The filler neck joins a chiller's reservoir to its screw cap. The reservoir is HDPE with a flat top, 4 mm thick, and a 40 mm hole; the joint must stay tight for good.

Measured up from the reservoir's top:
- The cap has an M45 x 3 internal thread. Screwed home, its rim is at 12 and the underside of its top at 22.5. Under that top lies a flat EPDM gasket, 2 mm thick, from 34 to 45 mm in diameter, which should be squeezed by a fifth at hand torque.
- A rubber drip dish, 2 mm thick, grips the neck with a 43.6 mm hole. Its floor must rest at height 3.

People pour from a can or jug. Coolant is water and glycol, -20 to +40 °C. There is no pressure. We need 1,500 a year.

A spin weld keeps the joint tight without a gasket, and for that the neck must be HDPE too. I turn it from hollow bar: at 1,500 a year that spares a mould with a threaded cavity.

Its height follows from the gasket. Squeezed from 2 to 1.6 mm under a seat at 22.5, it puts the rim at 20.9 mm. The rim is only 1 mm wide, between a 3 mm funnel inside and a chamfer outside, so a hand's torque is enough to sink it into the rubber.

The top 9 mm carries the M45 x 3 thread, three turns for the cap. The bore is 34 mm and opens to 40 mm at the top for pouring.

At the foot, a flange 53 mm across and 3 mm thick gives the weld its area and the drip dish its seat. A spigot of 39.8 mm, 4 mm long, centres the neck in the hole while it spins.

The part in FreeCAD (millimetres):

```python
"""Neck."""

import FreeCAD as App
import Part
from FreeCAD import Vector

TOP = 476
DECK = 332  # top of the sheet that carries the reservoir, above the bench
CAP_TOP = TOP + 1
CAP_WALL = 2.5
GASKET_SET = 1.6
NECK_D = 45
NECK_BORE = 34
NECK_PILOT = 40
NECK_FUNNEL = 3
JACKET = 12
TANK = (184, 212, 108)
TANK_AT = Vector(4, 169, DECK + JACKET)
TANK_WALL = 4
TANK_TOP = TANK_AT.z + TANK[2]
FLANGE = 3
NECK_H = CAP_TOP - CAP_WALL - GASKET_SET - TANK_TOP


def turned(*points):
    """A body of revolution about z, from (radius, z) corners."""
    corners = [Vector(r, 0, z) for r, z in points]
    profile = Part.Face(Part.makePolygon(corners + corners[:1]))
    return profile.revolve(Vector(0, 0, 0), Vector(0, 0, 1), 360)


NECK_OUTSIDE = [(NECK_D / 2 - 1.5, NECK_H), (NECK_D / 2, NECK_H - 1.5), (NECK_D / 2, FLANGE), (NECK_D / 2 + 4, FLANGE), (NECK_D / 2 + 4, 0),
                (NECK_PILOT / 2 - 0.1, 0), (NECK_PILOT / 2 - 0.1, -TANK_WALL)]

result = turned((NECK_BORE / 2, NECK_H - NECK_FUNNEL), (NECK_BORE / 2 + NECK_FUNNEL, NECK_H), *NECK_OUTSIDE, (NECK_BORE / 2, -TANK_WALL))
Part.show(result)
```
